A tensioned webbing strap, 13 mm wide, crosses the nose of a prosthetic foot's upper body in a groove 13.8 mm wide. We want a cover that bridges the groove, keeps the strap from climbing out and protects it as the foot is pushed into its shell.

Zero is the middle of the recess provided for it, at the recess floor. The recess is a slot with round ends, 26.2 mm along the foot and 14.6 mm across. The strap's middle lies 1.2 mm ahead of zero, with its top 0.4 mm below the floor. Two blind holes, 2.5 mm in diameter and 5 mm deep, sit 10.2 mm ahead of and behind zero. The strap's tension does not bear on the cover; expect rubbing and the push of a thumb. It is visible until the shell goes on, and sees sweat. 6,000 covers a year, fitted once the strap is in place and never removed.

The load is small and the shape simple, so a plastic cover is enough. ASA is tough and keeps its colour; injection moulding makes plate and pegs in one shot, parted at the underside.

The plate is 25.6 × 14 mm with round ends, which leaves 0.3 mm all round in the recess, and reaches well past the groove on both sides. It is 1.5 mm thick, with 2° of draft and a 0.6 mm radius on the upper edge so that the shell slides over it.

Two pegs, 20.4 mm apart, stand ahead of and behind the strap. They are 2.2 mm in diameter in 2.5 mm holes and 4 mm long in 5 mm, so there is room for adhesive round and below them. Their tips are chamfered by 0.4 mm to find the holes.

The part in OpenSCAD (millimetres):

```openscad
// Strap cover.

$fn = 96;

COVER_L = 25.6;
COVER_W = 14;
COVER_T = 1.5;
COVER_TAPER = 2;
COVER_FILLET = 0.6;
PEG_D = 2.5;
PEG_L = 4;
PEG_PITCH = 20.4;
PEG_PLAY = 0.3;
PEG_CHAMFER = 0.4;

eps = 0.01;

// Round end of the cover, with drafted side and filleted top edge
module cover_end() {
    r = COVER_FILLET;
    steps = 16;
    zc = COVER_T - r;
    xc = COVER_W / 2 - zc * tan(COVER_TAPER) - r / cos(COVER_TAPER);

    rotate_extrude()
        polygon(concat(
            [[0, 0], [COVER_W / 2, 0]],
            [for (i = [0 : steps])
                let (a = COVER_TAPER + (90 - COVER_TAPER) * i / steps)
                [xc + r * cos(a), zc + r * sin(a)]],
            [[0, COVER_T]]
        ));
}

module cover_plate() {
    hull()
        for (x = [-1, 1] * (COVER_L - COVER_W) / 2)
            translate([x, 0, 0])
                cover_end();
}

module peg() {
    r = (PEG_D - PEG_PLAY) / 2;

    rotate_extrude()
        polygon([
            [0, -PEG_L],
            [r - PEG_CHAMFER, -PEG_L],
            [r, -PEG_L + PEG_CHAMFER],
            [r, eps],
            [0, eps]
        ]);
}

union() {
    cover_plate();
    for (x = [-1, 1] * PEG_PITCH / 2)
        translate([x, 0, 0])
            peg();
}
```
